Between the two plates of a vacuum gripper we need a seal, 400 a year plus spares, since fitters renew it whenever they open the gripper.

The upper plate has a flat recess, 280 × 114 mm, corners R10, 1 mm deep. Channels 10 mm wide run in its floor, in two groups that must not leak into each other; the groups are 37 mm apart. The lower plate is flat and closes the recess metal to metal under twelve screws just outside it.

Air has to pass from the channels down to 18 suction cups, in six columns and three rows at 47 mm pitch, centred on the recess. Each cup's air hole is 4 mm.

The vacuum reaches 0.85 bar. Surfaces are as milled and as rolled, at room temperature.

The plates meet metal to metal, so the seal's squeeze comes only from its own thickness. Sheet of 1.5 mm in a 1 mm recess is pressed by a third. Soft closed-cell foam accepts that with little screw force and fills milling marks, and its closed cells keep air from creeping sideways between the two groups.

One sheet covers the whole recess, rather than cords round each channel: it lies in place by itself, and a fitter can't mix up the pieces. At 279 × 113 mm it has 0.5 mm of play on each side, so it drops in without folding.

Eighteen holes of 10 mm let the air through. They match the channels' width, which leaves the foam between channels whole, and a 4 mm air hole stays open even if the sheet lies half a millimetre off.

A steel-rule die cuts outline and holes in one stroke, which is cheap enough for a spare.

The model, in OpenSCAD:

```openscad
// Manifold gasket.

$fn = 96;
eps = 0.01;

GASKET = [280, 114, 1.5];
GASKET_CORNER = 10;
GASKET_OUTLINE = [GASKET[0] - 1, GASKET[1] - 1];
CUP_PITCH = 47;
CUP_COLUMNS = 6;
CUP_ROWS = 3;
CUP_X = [for (k = [0 : CUP_COLUMNS - 1]) (k - (CUP_COLUMNS - 1) / 2) * CUP_PITCH];
CUPS = [for (x = CUP_X, k = [0 : CUP_ROWS - 1]) [x, (k - (CUP_ROWS - 1) / 2) * CUP_PITCH]];
CHANNEL = [10, 4];  // width, and depth from the upper plate's joint face

thickness = GASKET[2];

// Extrudes a rectangle with rounded corners between two heights.
module prism(size, start, end, corner) {
    translate([0, 0, start])
        linear_extrude(end - start)
            offset(r = corner)
                offset(delta = -corner)
                    square(size, center = true);
}

// Round bosses between two heights.
module boss(d, start, end, points = [[0, 0]]) {
    for (p = points)
        translate([p[0], p[1], start])
            cylinder(d = d, h = end - start);
}

difference() {
    prism(GASKET_OUTLINE, 0, thickness, GASKET_CORNER);
    boss(CHANNEL[0], -eps, thickness + eps, CUPS);
}
```
